The saw's feed must stall against the shut clamp jaws before the 900 mm blade can hit them. Design the plate that makes that contact, one for each side of the carriage.

Datum: the spindle's axis, x outward, y to the rear, z up from the blade's plane. The blade reaches z = 4 and a jaw finger starts at z = 30, so the plate must pass between. The finger's bolts have 50 mm washers under it, down to z = 26, and nuts and bolt ends down to z = 9. Depending on pipe size, the jaw's wall meets you somewhere between x = 190 and 275, well ahead of the spindle.

At the rear your plate is also the floor of the carriage's cross arm, which spans x = 86 to 397 and y = 30 to 182. Two webs are welded on at z = 24, from x 100 to 392, at y 38 to 48 and y 164 to 174. Bolts with 35 mm flanges must go up through you at x 120, y 68 and y 144. One side may take the full 25 kN of thrust. Eight a year, in seawater.

Floor and stop are one plate, so the thrust runs straight into the cross arm without a joint. It is laser-cut from 12 mm S355, which welds to the webs. It lies from z = 12 to 24, with 8 mm to the kerf and 6 mm to the finger. Where it meets the jaw, its end can lie partly under one of the finger's washers, with only 2 mm between: check that gap once the floor is welded. The nut on that washer stays about 8 mm ahead of the prong.

The prong reaches from x = 180 to 285, so it faces the jaw on every size of pipe. Its end is an arc of 456 mm radius about the spindle, 6 mm outside the blade's rim, so it leads by the same amount wherever the jaw touches.

The danger is buckling. The prong is 105 mm wide and up to 450 mm long; as a cantilever it buckles at π² x 210,000 x 15,120 / (4 x 450²) = 39 kN, above the 25 kN that one side could see. Large radii lead it into the floor. Two 38 mm holes let the flanged bolts and a socket through.

The part in build123d (millimetres):

```python
"""Feed stop. The floor of the yoke's box, and a prong that runs ahead of the blade, just above it. The prong butts on the shut jaw before the blade can:
so on any size of work the feed stalls by itself, 5 to 70 mm after the cut is through.
x and y count from the spindle's axis; the plate is drawn lying on z = 0, which is 12 mm above the blade's plane."""

import math
from build123d import *

YOKE_Y = (30, 182)
OUTER_YOKE_BOLTS = [(x, y) for x in (-120, 120) for y in (68, 144)]
FLOOR_T = 12
FLOOR_X = 86
ACCESS_D = 38
PRONG_X, PRONG_LEAD = (180, 285), 6  # its prong stands so far ahead of the blade's rim
LUG_W = 70
BLADE_D = 900
SCREW_X = 350
UP = (0, 0, 1)


def enclosed(edges):
    with BuildSketch() as face:
        add(Face(Wire(edges)))
    return face.sketch


def outline(*corners):
    """A face through corners (x, y) or (x, y, radius)."""
    spots, turns = [Vector(c[0], c[1]) for c in corners], []
    for k, (here, corner) in enumerate(zip(spots, corners)):
        r = corner[2] if len(corner) > 2 else 0
        a, b = (spots[k - 1] - here).normalized(), (spots[(k + 1) % len(spots)] - here).normalized()
        half = math.radians(a.get_angle(b)) / 2
        reach = r / math.tan(half)
        turns.append((here + a * reach, here + (a + b).normalized() * (r / math.sin(half) - r), here + b * reach) if r else (here, None, here))
    edges = []
    for (start, middle, end), following in zip(turns, turns[1:] + turns[:1]):
        if middle is not None:
            edges.append(Edge.make_three_point_arc(start, middle, end))
        if (following[0] - end).length > 1e-4:
            edges.append(Edge.make_line(end, following[0]))
    return enclosed(edges)


def pierce(d, spots):
    """Round holes in the sketch that is being drawn."""
    with Locations(*spots):
        Circle(d / 2, mode=Mode.SUBTRACT)


YOKE_X = SCREW_X + LUG_W / 2 + 12

(front, rear), (inner, outer) = YOKE_Y, PRONG_X
with BuildPart() as plate:
    with BuildSketch():
        add(outline((FLOOR_X, rear, 8), (FLOOR_X, front, 8), (inner, -60, 60), (inner, -BLADE_D / 2), (outer, -BLADE_D / 2), (outer, -300, 100),
                    (SCREW_X - 15, front, 40), (YOKE_X, front, 8), (YOKE_X, rear, 8)))
        Circle(BLADE_D / 2 + PRONG_LEAD, mode=Mode.INTERSECT)
        pierce(ACCESS_D, [(x, y) for x, y in OUTER_YOKE_BOLTS if x > 0])
    extrude(amount=FLOOR_T, dir=UP)

result = plate.part
```
